A tractor's roof is in two halves that slide over each other as its track changes. This panel covers the right half and runs on top. Datum: tractor's middle, x to the left, y rearward, z up, in mm. The panel moves from x −200 to +400.

- Carried by an aluminium rib at x −546 to −552. Underside corners (y, z, radius): (−2112, 1700), (−2100, 1742, 20), (−1480, 2168, 1300), (−760, 2232, 4500), (640, 2163, 30), (735, 2085, 30), (750, 1965).
- The left panel starts at x −140, 3 mm lower. A raised strip on it starts at x 519.
- Overlap at least 30 along the seam, except where a post has to pass.
- 19 mm posts stand through the roof at y −1724: its own at x −462, the left half's at x 462. For this half's post the left panel has a slot 23 wide, from its edge to x −48.5.
- A corner moulding fills x below −505 over the first 333 mm of slope. The left half has its mirror image, from x 505.
- Rain, branches; 20 a year.

Travel fixes the free edge. I put it at x 100. At the widest track it moves to −100 and still laps the left panel by 40 mm. At the narrowest it reaches 500, 19 mm short of the raised strip and 5 mm short of the left half's corner moulding. The other edge is at −573, just past the rib.

The sheet is 1.9 mm 5052-H32 aluminium. It is light, bends without cracking and welds to the rib. It is laser-cut flat, then rolled to the two large radii and folded at the front and rear lips. Every bend runs across the panel, so no forming tool is needed.

As the track shuts, the left half's post comes to within 38 mm inside the free edge. A slot 23 mm wide and about 51 mm deep lets it in. At the widest track this slot lies wholly over the left panel's own slot and past its edge. The left panel's slot also runs on bare for 51.5 mm beyond the free edge, so rain gets through a hole 103 by 23 mm. The two slots start to overlap once the panel is 97 mm out. The panel's own post has a 19.35 mm hole. The outer front corner is cut away for the moulding.

There are also four 6 mm holes in the lips for push-in buttons, and a 50 mm hole for a plug.

CAD program (FreeCAD, mm):

```python
"""Hood panel."""

import math
import FreeCAD as App
import Part
from FreeCAD import Vector

T2 = 1.9
PIN_PLAY = 0.3
TRACK = (-200, 400)
ROOF_LINE = [(-2112, 1700, 0), (-2100, 1742, 20), (-1480, 2168, 1300), (-760, 2232, 4500), (640, 2163, 30), (735, 2085, 30), (750, 1965, 0)]
ROOF_EDGE_X = 573
ROOF_SEAM_X = 100
PLUG_XS, PLUG_Y, PLUG_HOLE = {"left": 359, "right": -472}, -1360, 50
WING_X = 505
WING_RUN = 333
GLIDE_XS, GLIDE_UP, GLIDE_D = (-485, 82), 17, 6
BAR_Y = -1724
BAR_FOOT_X = 462
FOOT_D = 19.05
FOOT_SLOT = 23


def bends(line):
    """For each corner between the ends of a line (y, z, radius): its arc's centre, start, middle and end."""
    out = []
    for before, corner, after in zip(line, line[1:], line[2:]):
        here, r = Vector(0, *corner[:2]), corner[2]
        a = (here - Vector(0, *before[:2])).normalize()
        b = (Vector(0, *after[:2]) - here).normalize()
        turn = a.getAngle(b)
        run = r * math.tan(turn / 2)
        inward = (b - a).normalize()
        centre = here + inward * (r / math.cos(turn / 2))
        out.append((centre, here - a * run, centre - inward * r, here + b * run))
    return out


def beside(line, by):
    """The edges of an open line that bends to the right, moved to its left."""
    points = [Vector(0, y, z) for y, z, _ in line]
    left = Vector(1, 0, 0)
    at = points[0] + left.cross((points[1] - points[0]).normalize()) * by
    last = points[-1] + left.cross((points[-1] - points[-2]).normalize()) * by
    edges = []
    for (centre, *arc), (_, _, r) in zip(bends(line), line[1:-1]):
        start, middle, end = [centre + (p - centre) * ((r + by) / r) for p in arc]
        edges.append(Part.LineSegment(at, start).toShape())
        edges.append(Part.Arc(start, middle, end).toShape())
        at = end
    edges.append(Part.LineSegment(at, last).toShape())
    return edges


def strip(line, low, high):
    """The face of a band that lies from low to high on the left of an open line."""
    under, over = beside(line, low), beside(line, high)
    ends = [Part.makeLine(under[k].Vertexes[k].Point, over[k].Vertexes[k].Point) for k in (0, -1)]
    return Part.Face(Part.Wire(Part.sortEdges(under + over + ends)[0]))


def bore(d, plane, *points, depth):
    """Cutters for round holes, square to a plane and to a depth on both sides of it."""
    return [Part.makeCylinder(d / 2, 2 * depth, Vector(x, v, -depth)).transformed(plane.toMatrix()) for x, v in points]


def heading(start, end):
    return math.degrees(math.atan2(end[1] - start[1], end[0] - start[0]))


def sloping(x, point, angle):
    """The plane at a point (y, z) whose v rises toward the rear at an angle, and whose u is x."""
    return App.Placement(Vector(x, *point), App.Rotation(Vector(1, 0, 0), angle))


def hood_plane():
    """Under the hood's straight slope; v runs up it from the visor's bend."""
    return sloping(0, ROOF_LINE[1][:2], heading(*ROOF_LINE[1:3]))


def bar_plane(y=BAR_Y):
    """Flat against the roof's underside, at the posts or at another station on the front arc."""
    centre, radius = bends(ROOF_LINE)[1][0], ROOF_LINE[2][2]
    lean = math.asin((centre.y - y) / radius)
    return sloping(0, (y, centre.z + radius * math.cos(lean)), math.degrees(lean))


def lip_plane():
    return sloping(0, ROOF_LINE[0][:2], heading(*ROOF_LINE[:2]))


def glide_rows():
    """The buttons along the visor's lip and along the rear skirt."""
    return [(lip_plane(), GLIDE_UP), (sloping(0, ROOF_LINE[-1][:2], heading(*ROOF_LINE[-2:])), -GLIDE_UP)]


def wing_room(low, high):
    return Part.makeBox(high - low, WING_RUN + 100, 80, Vector(low, -100, -60)).transformed(hood_plane().toMatrix())


def foot_slot(edge):
    """The slot in a panel's edge that the other half's post enters as the track shuts."""
    r = FOOT_SLOT / 2
    reach = abs(edge) + TRACK[1] - BAR_FOOT_X + 2
    low, high = edge - reach, edge + reach
    wire = Part.Wire([
        Part.LineSegment(Vector(low, -r, -10), Vector(high, -r, -10)).toShape(),
        Part.Arc(Vector(high, -r, -10), Vector(high + r, 0, -10), Vector(high, r, -10)).toShape(),
        Part.LineSegment(Vector(high, r, -10), Vector(low, r, -10)).toShape(),
        Part.Arc(Vector(low, r, -10), Vector(low - r, 0, -10), Vector(low, -r, -10)).toShape(),
    ])
    return Part.Face(wire).extrude(Vector(0, 0, 20)).transformed(bar_plane().toMatrix())


panel = strip(ROOF_LINE, 0, T2).translated(Vector(-ROOF_EDGE_X, 0, 0)).extrude(Vector(ROOF_EDGE_X + ROOF_SEAM_X, 0, 0))
panel = panel.cut(wing_room(-600, 1 - WING_X))
panel = panel.cut(foot_slot(ROOF_SEAM_X))
holes = bore(FOOT_D + PIN_PLAY, bar_plane(), (-BAR_FOOT_X, 0), depth=10)
for plane, up in glide_rows():
    holes += bore(GLIDE_D, plane, *((x, up) for x in GLIDE_XS), depth=10)
holes += bore(PLUG_HOLE, bar_plane(PLUG_Y), (PLUG_XS["right"], 0), depth=10)
for hole in holes:
    panel = panel.cut(hole)

result = panel
Part.show(result)
```
